- Holds one roller of a torque cam on a hollow post. Radii are from the post's axis.
- Post: 7 mm reamed hole from radius 10.25 to 20, countersunk to 8 mm at the outside. A shaft fills the bore, so nothing may reach inside radius 10.25.
- Roller: 12 mm outside, 7 mm bore, 5 mm wide, centred at radius 22.6. The pin must keep it from moving outwards.
- Around the roller: a slot 12.3 mm wide. A smooth steel tube of 27.2 mm inner radius covers it and slides past the pin.
- Load: 680 N sideways at the roller; 8,000 rpm about the post.
- The post's hole must not leak grease freely.
- Fitted by hand from outside before the tube goes on.
- Four per pulley: 80,000 a year.

Since the tube traps the pin, it needs no thread or press fit. It slips in by hand. A 6.97 mm shank in the 7 mm hole leaves 0.03 mm, which also plugs the hole against grease.

The shank is 14.5 mm long. Its tip stands at radius 10.7, clear of the shaft, and about 8 mm of it bears in the post. Bending where it leaves the hole is 680 × 3.1 / 33 = 64 MPa.

The 9 mm head holds the roller and passes through the slot. Its top lies 0.2 mm from the tube. Spin throws it against the tube, so it is domed to 20 mm radius, tighter than the tube's 27.2 mm, and rubs on its middle and not its edge.

16MnCr5 is cold headed, case hardened for the rubbing faces, and ground on the shank.

The model, in CadQuery:

```python
"""Cam pin; z runs outwards from its tip, which stands at radius 10.7. The domed head slides on the tube when the pulley spins."""

import math

import cadquery as cq

EDGE = 0.4
PIN_HOLE_D = 7
PIN_D, PIN_L, PIN_HEAD_D, PIN_HEAD_H, PIN_DOME_R = PIN_HOLE_D - 0.03, 14.5, 9, 1.8, 20


def dome(angle):
    """The (r, z) point of the dome at this angle from the pin's axis."""
    return PIN_DOME_R * math.sin(angle), top - PIN_DOME_R * (1 - math.cos(angle))


shank, head, top = PIN_D / 2, PIN_HEAD_D / 2, PIN_L + PIN_HEAD_H
rim = math.asin(head / PIN_DOME_R)
dome_end = rim - EDGE / PIN_DOME_R  # the chamfer takes EDGE off the dome's arc

result = (
    cq.Workplane("XZ")
    .moveTo(0, 0)
    .lineTo(shank - EDGE, 0)
    .lineTo(shank, EDGE)
    .lineTo(shank, PIN_L)
    .lineTo(head, PIN_L)
    .lineTo(head, dome(rim)[1] - EDGE)
    .lineTo(*dome(dome_end))
    .threePointArc(dome(dome_end / 2), (0, top))
    .close()
    .revolve(360, (0, 0, 0), (0, 1, 0))
)
```
